- Two of these hold a hose tray beside a model crane's boom, 97 mm apart.
- Datum: the boom's side face, at the middle of its height.
- Boom: brass, 0.6 mm wall; the face is flat from 9.8 mm below the datum to 5.5 mm above, between its bends.
- Tray: brass channel of 0.5 mm sheet, open downward. Its near wall stands 6.75 mm from the boom's face, its lower rim 6.5 mm and its back 11.5 mm above the datum.
- Load: three light hoses, plus a careless tug of about 10 N along the boom.
- The tray's channel must stay clear for hoses.
- Fixed permanently and painted with the boom; it must find its place without a measuring jig.
- 200 a year.

The load is light, so the stay is mainly there to put the tray in the right place. A flat piece of 1.5 mm brass sheet, laser-cut, locates both parts by its own outline and solders to each.

On the boom it has a foot 6 mm high with a tenon 3 mm high. The tenon is 0.5 mm long, so it ends inside the 0.6 mm wall and can't touch anything sliding within. At the other end a 2 mm tongue sits in a notch in the tray's wall. It is 0.5 mm long, as thick as the wall, so the channel stays clear.

Above the tongue the stay follows the wall, for 4 mm in all, which gives the solder a longer seam.

A 10 N tug along the boom, shared by two stays, bends each foot with 5 x 6.75 = 34 N mm, or about 15 MPa.

CAD program (FreeCAD, mm):

```python
"""Tray stay: a tenon in the boom's side, a tongue in the tray's wall.

Drawn in (v, w): v across the boom from its middle, w upward. The datum on the boom's side face lies at (-8, -3).
"""

import FreeCAD as App
import Part
from FreeCAD import Vector

SEAM = 0.1
TUBE_W = 16
STAGES = 5
TUBE_WALLS = [0.6] + [0.5] * STAGES  # the first is the boom's; the others belong to the tubes that slide in it
TRAY_FLOOR = 8.5
TRAY_V, TRAY_W, TRAY_T, TRAY_WALL = -19, 8.5, 0.5, 5
STAY_T = 1.5
STAY_TENON = 3
STAY_W = -1
STAY_TONGUE = 2

side, tenon, wall = -TUBE_W / 2, STAY_TENON / 2, TRAY_V + TRAY_W / 2
rim, top = TRAY_FLOOR - TRAY_WALL, TRAY_FLOOR - 2 * TRAY_T
tenon_end = side + TUBE_WALLS[0] - SEAM

points = [
    (side, STAY_W - 2 * tenon),
    # tenon
    (side, STAY_W - tenon),
    (tenon_end, STAY_W - tenon),
    (tenon_end, STAY_W + tenon),
    (side, STAY_W + tenon),
    (side, STAY_W + 2 * tenon),
    (wall + 1.5, top),
    (wall, top),
    # tongue
    (wall, rim + STAY_TONGUE),
    (wall - TRAY_T, rim + STAY_TONGUE),
    (wall - TRAY_T, rim),
    (wall, rim),
]
profile = Part.makePolygon([Vector(v, w, -STAY_T / 2) for v, w in points + points[:1]])
stay = Part.Face(profile).extrude(Vector(0, 0, STAY_T))

# round the corner between the slope and the top
corner = Vector(wall + 1.5, top, 0)
stay = stay.makeFillet(1, [e for e in stay.Edges if e.CenterOfMass.distanceToPoint(corner) < 1e-4])

result = stay
Part.show(result)
```
